A sealed navigation computer of 2.4 kg rides on top of a mower, between two level side rails whose inner faces are 540 mm apart. This bar carries it on the centre line: the computer has two blind M8 threads in its floor, 55 mm to each side of the middle, and each side rail, 30 mm high, has a hole at mid-height for an M8 screw from outside. Track vibration and jolts of 5 g must not loosen it, it stands in the rain, and the shop needs 100 a year.

At 5 g the computer weighs 2.4 x 9.81 x 5 = 118 N, so strength hardly matters. What counts is a stiff bar with good threads in its ends. A 30 x 30 mm slotted profile of 6063-T6 is as high as the side rails, and its round core takes an M8 thread without a bracket.

It is sawn to exactly 540 mm, so the end screws pull its square ends flat against the rails and keep it from turning. The threads are 26 mm deep. A 50 mm screw with a 2 mm washer, through a 30 mm rail, engages 18 mm of that. Thread locker on the end screws and on the computer's own keeps vibration from loosening them.

Two upright 8.5 mm holes at 215 and 325 mm from one end let the computer's screws come up from below. The profile arrives anodised, so it needs no paint.

CAD program (CadQuery, mm):

```python
"""Computer rail. It is drawn along z from one end; on the mower it lies level, with x upright."""

import cadquery as cq

BAR = 30
RAIL_X = 285
COMPUTER_BOLT_X = 55
BAR_HOLE = 8.5

BAR_SLOT = [(-14, 15), (-4, 15), (-4, 12.8), (-8.2, 12.8), (-8.2, 10.5), (-4, 6.3), (4, 6.3), (8.2, 10.5), (8.2, 12.8), (4, 12.8), (4, 15),
            (14, 15)]
BAR_SECTION = (BAR_SLOT + [(y, -x) for x, y in BAR_SLOT] + [(-x, -y) for x, y in BAR_SLOT]
               + [(-y, x) for x, y in BAR_SLOT])
BAR_CORE, BAR_THREAD = 6.8, 26

length = 2 * RAIL_X - BAR
x_holes = [RAIL_X - BAR / 2 + x for x in (-COMPUTER_BOLT_X, COMPUTER_BOLT_X)]

bolt_holes = (
    cq.Workplane("YZ")
    .pushPoints([(0, z) for z in x_holes])
    .circle(BAR_HOLE / 2)
    .extrude(BAR, both=True)
)

result = (
    cq.Workplane("XY")
    .polyline(BAR_SECTION).close()
    .circle(BAR_CORE / 2)
    .extrude(length)
    .cut(bolt_holes)
    .faces("<Z").workplane(origin=(0, 0, 0)).hole(8, BAR_THREAD)
    .faces(">Z").workplane(origin=(0, 0, length)).hole(8, BAR_THREAD)
)
```
